- Carries the drive of a robot's wrist-bending axis forward through the hollow neck. Datum: rear end, z = 0.
- Outside, all on 25 mm bores: ball bearings at z 0 to 12 and 376 to 388, a spur wheel at 12 to 36, a bevel pinion at 412 to 444. Both gears have 6 mm keyways and are shrunk on.
- Inside: a 12 mm shaft runs through at another speed, on a needle bearing at each end, 16 mm outside and 10 long.
- Thrust washers face both ends, at z −0.05 and z 444; total end play 0.1 mm.
- Torque: 31 Nm rated, 86 Nm peak, reversing, at about 1,500 rpm.
- Oil bath.
- 20 a year.

Everything outside has the same 25 mm bore, so one plain ground diameter serves for all of it. I saw the piece from 42CrMo4 tube 2 mm too long, face both ends to 443.95 mm, as a saw cut could use up the 0.1 mm of end play, and grind it centreless to 25.008, a light press in the bearings. Short lead-ins at the ends start them.

The bore is 15 mm, which leaves 1.5 mm round the inner shaft. At each end it is reamed, 11 deep, to grip a needle bearing: to 15.985 mm at the rear and 16.00 at the front. In steel such a bearing needs N7, 15.977 to 15.995 mm, and the shrunk pinion squeezes the front seat by about 0.015, which closes it to 15.985 too. Reamed like the rear one, the front seat would end at 15.970, 0.007 under N7, which can pinch the needles on the shaft.

The wall is 5 mm. At peak, 86 Nm gives 86,000 × 12.5 / 33,400 = 32 MPa of shear in the plain tube. The two keyseats are 2.5 mm deep and halve the wall there, so they are kept out of the needle bearings' seats: the front one ends 12 mm from the end, 1 mm short of the reamed part. The keys only back up the shrunk gears.

The model, in OpenSCAD:

```openscad
// A5 tube.

$fn = 96;

FOREARM = 1220;
CASE_WALL = 760;
K5 = 0.008;
KEY = [6, 4, 2.5];  // width, height, depth in the shaft; small low key to DIN 6885-3 on the hollow shaft

NEEDLE_SEAT = 15.985;  // N7, for a needle bearing in steel
PINION_SQUEEZE = 0.015;  // the shrunk bevel pinion closes the front seat by this
SHAFT_LEAD = 0.3;
END_PLAY = 0.05;
TUBE_FROM = CASE_WALL - 12;
TUBE_TO = FOREARM - 28 - END_PLAY;

length = TUBE_TO - TUBE_FROM;
eps = 0.01;

module tube(bore, d, z0, z1, edge) {
    rotate_extrude()
        polygon([
            [bore / 2, z0],
            [d / 2 - edge, z0],
            [d / 2, z0 + edge],
            [d / 2, z1 - edge],
            [d / 2 - edge, z1],
            [bore / 2, z1]
        ]);
}

// A blind hole with a drill point, down from z = 0.
module drill(d, depth) {
    rotate_extrude()
        polygon([
            [0, -depth - 0.3 * d],
            [d / 2, -depth],
            [d / 2, eps],
            [0, eps]
        ]);
}

// The seat of a round-ended key in a shaft along z.
module keyseat(d, start, end) {
    width = KEY[0];
    depth = KEY[2];
    hull()
        for (z = [start + width / 2, end - width / 2])
            translate([d / 2 - depth, 0, z])
                rotate([0, 90, 0])
                    cylinder(d = width, h = depth + 1);
}

difference() {
    tube(15, 25 + K5, 0, length, SHAFT_LEAD);
    mirror([0, 0, 1]) drill(NEEDLE_SEAT, 11);
    translate([0, 0, length]) drill(NEEDLE_SEAT + PINION_SQUEEZE, 11);
    keyseat(25, 17, 35);
    keyseat(25, length - 30, length - 12);
}
```
